A drone's folding arm is locked by a lever that swings a roller behind a hook, and this pin carries the roller. The lever's two cheeks are 6 mm thick and 24.4 mm apart; measured from midway between them, their bores are in line, 9.5 mm in the upper cheek and 6.1 mm in the lower. The roller is 24 mm long with an 8.05 mm bore. A fitter must be able to shift the roller by up to 1 mm, to set the lever's closing force and later to take up wear, and then lock it. Closed, the roller pulls with 3.5 kN, and with up to 13 kN at the arm's proof load. The joint is hosed down daily. Yearly need: 1,600.

An eccentric gives the adjustment without another piece. The 8 mm middle stands 0.5 mm off the journals' axis, so half a turn moves the roller by 1 mm.

The upper journal is 9.5 mm, large enough for the eccentric to pass through its bore. The lower one is 6 mm and ends in an M6 thread. The nut draws the eccentric's shoulder against the lower cheek; the head stays 0.2 mm clear of the upper one, so the cheeks are not squeezed together. The head has two flats, 11 mm apart, for a spanner.

With supports at the middles of the cheeks, 13 kN gives 60 N m and about 1,200 MPa in the 8 mm section. That calls for hardened steel: 420 stainless at 45 HRC, which yields at about that: the proof load leaves no margin. The pin is turned, with the eccentric in offset soft jaws, then hardened and ground.

The model, in CadQuery:

```python
"""Roller pin. About its journals. The nut draws the eccentric's shoulder against one cheek of the lever."""

import cadquery as cq

LATCH_PIN_D = 8
ECCENTRIC, ROLLER_JOURNALS, ROLLER_HEAD = 0.5, (9.5, 6), (14, 11, 4)  # the roller's pin is turned until the lever shuts with 80 N, which clamps with 3.5 kN, and is then locked
LEVER_W = 36.4
LEVER_GAP = 24.4

ROLLER_PIN_Z = (LEVER_W / 2 + 0.2, LEVER_GAP / 2, -LEVER_GAP / 2, -LEVER_W / 2 - 9)  # under its head, both ends of the eccentric, its tip

(head, upper, lower, tip), (wide, slim), (head_d, flats, head_h) = ROLLER_PIN_Z, ROLLER_JOURNALS, ROLLER_HEAD

pin_head = (
    cq.Workplane("XY", origin=(0, 0, head))
    .circle(head_d / 2)
    .extrude(head_h)
    .intersect(
        cq.Workplane("XY", origin=(0, 0, head))
        .rect(flats, 2 * head_d)
        .extrude(head_h)
    )
)
wide_journal = (
    cq.Workplane("XY", origin=(0, 0, upper))
    .circle((wide - 0.03) / 2)
    .extrude(head - upper)
)
eccentric = (
    cq.Workplane("XY", origin=(0, -ECCENTRIC, lower))
    .circle((LATCH_PIN_D - 0.03) / 2)
    .extrude(upper - lower)
)
slim_journal = (
    cq.Workplane("XY", origin=(0, 0, tip))
    .circle(slim / 2)
    .extrude(lower - tip)
    .faces("<Z")
    .chamfer(0.6)
)

result = pin_head.union(wide_journal).union(eccentric).union(slim_journal)
```
